- A linear guide is shipped with its carriage loose on the rail. One of these at each end of the rail stops the carriage from running off.
- Seat: a screw recess in the rail's top, 6 mm across and 4.5 mm deep, with a 0.15 mm chamfer at the mouth. A 3.5 mm hole goes on through its floor.
- What it stops: the carriage's rubber end seal, which wipes the rail's top. Behind the rubber, a steel plate begins 0.6 mm above the rail.
- Load: the push of a 54 g carriage sliding as the guide is tilted or handled.
- The fitter pulls it out by hand before screwing the rail down. It must not scratch the ground rail.
- Contact with rust-preventing oil.
- 200,000 a year; the shop runs no tools with slides.

It must grip, let go by hand and spare a ground surface, so I make it of soft TPU, injection moulded.

The shank is 5.8 mm across, 0.1 mm clear of the recess all round. Only two rings of 6.2 mm grip, each squeezed by 0.1 mm a side, which keeps the pull-out force low; it is still to be tested. The rings stand just 0.2 mm proud with sloped flanks, so they strip out of a mould without slides.

The shank is 4.5 mm long and stands on the recess's floor. A 4 mm core, 4 mm deep, leaves a 0.9 mm wall that can give. A 0.4 mm chamfer leads it in.

The head is 6.5 mm across, so it covers the chamfered mouth. At 2 mm high it overlaps the seal's steel plate by 1.4 mm and does not rely on rubber alone to stop the carriage. It also gives fingers a hold. Its top has a shallow dimple.

CAD program (FreeCAD, mm):

```python
"""Stop plug."""

import FreeCAD as App
import Part
from FreeCAD import Vector

CBORE_DEPTH = 4.5
PLUG_D, PLUG_H, PLUG_EDGE, DIMPLE_D, DIMPLE_DEPTH = 6.5, 2, 0.3, 3.3, 0.6
SHANK_D, SHANK_LEAD, CORE_D, CORE_DEPTH = 5.8, 0.4, 4, 4  # the shank stands on the counterbore's floor
RING_D, RING_W, RING_DEPTHS = 6.2, 0.9, (2, 3.4)  # only two rings grip the counterbore

# Half section as (radius, z), from the core's floor round to the dimple's floor
section = [
    (0, CORE_DEPTH - CBORE_DEPTH),
    (CORE_D / 2, CORE_DEPTH - CBORE_DEPTH),
    (CORE_D / 2, -CBORE_DEPTH),
    (SHANK_D / 2 - SHANK_LEAD, -CBORE_DEPTH),
    (SHANK_D / 2, -CBORE_DEPTH + SHANK_LEAD),
]
ring_h = (RING_D - SHANK_D) / 2  # 45 degree flanks
for depth in reversed(RING_DEPTHS):
    section += [
        (SHANK_D / 2, -depth - RING_W / 2),
        (RING_D / 2, -depth - RING_W / 2 + ring_h),
        (RING_D / 2, -depth + RING_W / 2 - ring_h),
        (SHANK_D / 2, -depth + RING_W / 2),
    ]
section += [
    (SHANK_D / 2, 0),
    (PLUG_D / 2, 0),
    (PLUG_D / 2, PLUG_H),
    (DIMPLE_D / 2, PLUG_H),
    (DIMPLE_D / 2, PLUG_H - DIMPLE_DEPTH),
    (0, PLUG_H - DIMPLE_DEPTH),
]

points = [Vector(r, 0, z) for r, z in section]
profile = Part.Face(Part.makePolygon(points + points[:1]))
plug = profile.revolve(Vector(0, 0, 0), Vector(0, 0, 1), 360)

# Outer edge of the plug and rim of the dimple
top_edges = [e for e in plug.Edges if abs(e.CenterOfMass.z - PLUG_H) < 1e-6]
plug = plug.makeFillet(PLUG_EDGE, top_edges)

result = plug
Part.show(result)
```
